- 1,500 a year; three stand in each small van-like vehicle, across it under the roof.
- Job: tie the two sides of the upper body together, and let cables pass fore and aft.
- Datum: top of the roof skin on the centre line; x across, z up.
- Roof skin's underside: z = -3 in the middle, falling to -18 at x = ±385.
- Two roof tubes, aluminium, 30 mm square, run fore and aft: x = ±389 to ±419, z = -21 to -51.
- Two side plates, aluminium, inner faces at x = ±476, top edges at z = -87.
- Cables up to 5 mm, with plugs up to 20 mm across, pass at x = -315, -280, -160 and 315.
- Load: 130 N along x, the bow's share of the upper body at 1 g.
- Dry side of the skin, but damp air.

The bow has to reach four members at two heights: the inner faces of the roof tubes, and the side plates further out and lower. A straight tube would meet only one pair. A plate cut by laser reaches all four in one piece, so it is 6 mm 6061-T6, welded to the aluminium around it.

Between the tubes the web runs from z = -24 to -85, which keeps it clear of the roof skin. It then steps under the tubes at -56 and drops to feet that meet the side plates from z = -90 to -130.

Five slots of 110 x 30 mm, with ends rounded to 14 mm, let the cables through with their plugs on. They leave 16 mm of web above and 15 below. The load enters at the feet, 55 mm below the web's middle: 130 x 55 = 7 N m, or some 160 N in each of the two strips. With the direct pull that is under 3 MPa, so the depth serves stiffness and the welds, not strength.

CAD program (build123d, mm):

```python
"""Roof bow. Its origin lies on the roof's centre line."""

from build123d import *

CUT = Mode.SUBTRACT
HALF_WIDTH = 485
WALL = 3
SKIN_IN = HALF_WIDTH - WALL
LIGHT_TUBE = (30, 30, 3)
RIB_T = 6
FRAME_X = SKIN_IN - RIB_T
HOOP_TUBE_X = 404
BOW_X = HOOP_TUBE_X - LIGHT_TUBE[0] / 2
BOW_SLOT_XS = (-280, -140, 0, 140, 280)
BOW_SLOT_Z = -55


def rounded(plane, middle, size, radius):
    with BuildSketch(plane) as sketch:
        with Locations(middle):
            RectangleRounded(*size, radius)
    return sketch.sketch


def outline(plane, corners, radius=0):
    """A polygon that faces the way its plane does."""
    corners = list(corners)
    if sum(a[0] * b[1] - a[1] * b[0] for a, b in zip(corners, corners[1:] + corners[:1])) < 0:
        corners.reverse()
    with BuildSketch(plane) as sketch:
        Polygon(*corners, align=None)
        if radius:
            fillet(sketch.vertices(), radius)
    return sketch.sketch


def mirrored(corners):
    """The corners of one half, and those of the other after them."""
    return [*corners, *((-u, v) for u, v in reversed(corners))]


half = [(BOW_X, -24), (BOW_X, -56), (440, -56), (FRAME_X, -90), (FRAME_X, -130), (440, -130), (340, -85)]
with BuildPart() as bow:
    extrude(outline(Plane.XZ, mirrored(half), 3), RIB_T / 2, both=True)
    for x in BOW_SLOT_XS:
        extrude(rounded(Plane.XZ, (x, BOW_SLOT_Z), (110, 30), 14), RIB_T, both=True, mode=CUT)

result = bow.part
```
